A distance sensor on a school robot sits on a 5 mm upright plate, which needs a support from the post behind it. Put the datum on the post's axis, at the top of the 9.5 mm round spacer where this part rests; forward is toward the sensor.

An M3 screw with a 5.6 mm head comes down the post's axis. The plate's front face is 17.5 mm forward, and its lower edge is 3 mm up. It has an M3 hole, 7.5 mm up, in line with the post. In front of the plate, the sensor's case begins 12.5 mm up, and its socket's board begins 5.1 mm to one side of that hole.

Children knock the sensor: allow 20 N backwards, 19 mm up and 10 mm to the side. The robot is used indoors. 300 a year.

Two M3 holes at right angles, close together, call for a strip with a single bend. I laser-cut it from 1.5 mm DC01 steel, bend it once and zinc-plate it.

The strip is 10 mm wide, which just passes the socket's board. The upright stands in front of the plate and stops at 12.5 mm, where the case begins. The inside bend radius is 1.5 mm, so it ends at 3 mm, exactly at the plate's lower edge. Both holes are 3.4 mm. The foot runs 5 mm behind the post's axis to leave metal round its hole, and the free corners are rounded to 4 mm.

The knock bends the strip by 20 x 18.25 = 365 N mm. On the full section of 3.75 mm³ that is 97 MPa; at the screw hole, with 2.48 mm³, it can reach 147 MPa, about where the softest DC01 yields. The 10 mm offset also tries to turn the foot on its single screw, held only by friction. Both need a test.

The model, in build123d:

```python
"""Angle bracket. Origin under its foot, on the post's axis."""

from build123d import *

TYRE_R = 43.5
SHEET = 5
M3_CLEAR = 3.4
AXLE_OVER_DECK = 13
DECK_GAP = 50.5
LOWER_TOP = TYRE_R - AXLE_OVER_DECK
UPPER_Z = LOWER_TOP + DECK_GAP
UPPER_TOP = UPPER_Z + SHEET
DECK_Y = 24
POST_PITCH = 117
FRONT_POST_Y = DECK_Y - POST_PITCH / 2
BOARD_Z = UPPER_TOP + SHEET
RANGER_Y = -52
RANGER_Z = 110
RANGER_BOLT_DROP = 11.5
ANGLE_T, ANGLE_W, ANGLE_H, ANGLE_R, ANGLE_TAIL, ANGLE_CORNER = 1.5, 10, 12.5, 1.5, 5, 4
ANGLE_REACH, ANGLE_BOLT_Z = FRONT_POST_Y - RANGER_Y, RANGER_Z - RANGER_BOLT_DROP - BOARD_Z
UP = (Align.CENTER, Align.CENTER, Align.MIN)


def corners(sketch, points):
    return [v for v in sketch.vertices() if any(abs(v.X - x) + abs(v.Y - y) < 0.01 for x, y in points)]


def patch(x0, x1, y0, y1, mode=Mode.ADD):
    with Locations((x0, y0)):
        Rectangle(x1 - x0, y1 - y0, align=Align.MIN, mode=mode)


def rod(d, z0, z1, at=((0, 0),), mode=Mode.ADD):
    with Locations(*[(x, y, z0) for x, y in at]):
        Cylinder(d / 2, z1 - z0, align=UP, mode=mode)


def bore(d, z0, z1, at=((0, 0),)):
    rod(d, z0, z1, at, Mode.SUBTRACT)


front = -ANGLE_REACH - ANGLE_T
with BuildPart() as angle:
    with BuildSketch(Plane.YZ) as side:
        patch(front, ANGLE_TAIL, 0, ANGLE_T)
        patch(front, -ANGLE_REACH, 0, ANGLE_H)
        fillet(corners(side, [(front, 0)]), ANGLE_R + ANGLE_T)
        fillet(corners(side, [(-ANGLE_REACH, ANGLE_T)]), ANGLE_R)
    extrude(amount=ANGLE_W / 2, both=True)
    fillet(angle.edges().filter_by(Axis.Y).group_by(Axis.Z)[-1] + angle.edges().filter_by(Axis.Z).group_by(Axis.Y)[-1], ANGLE_CORNER)
    bore(M3_CLEAR, 0, ANGLE_T)
    with Locations(Plane.XZ.offset(ANGLE_REACH) * Pos(0, ANGLE_BOLT_Z)):
        bore(M3_CLEAR, 0, ANGLE_T)

result = angle.part
```
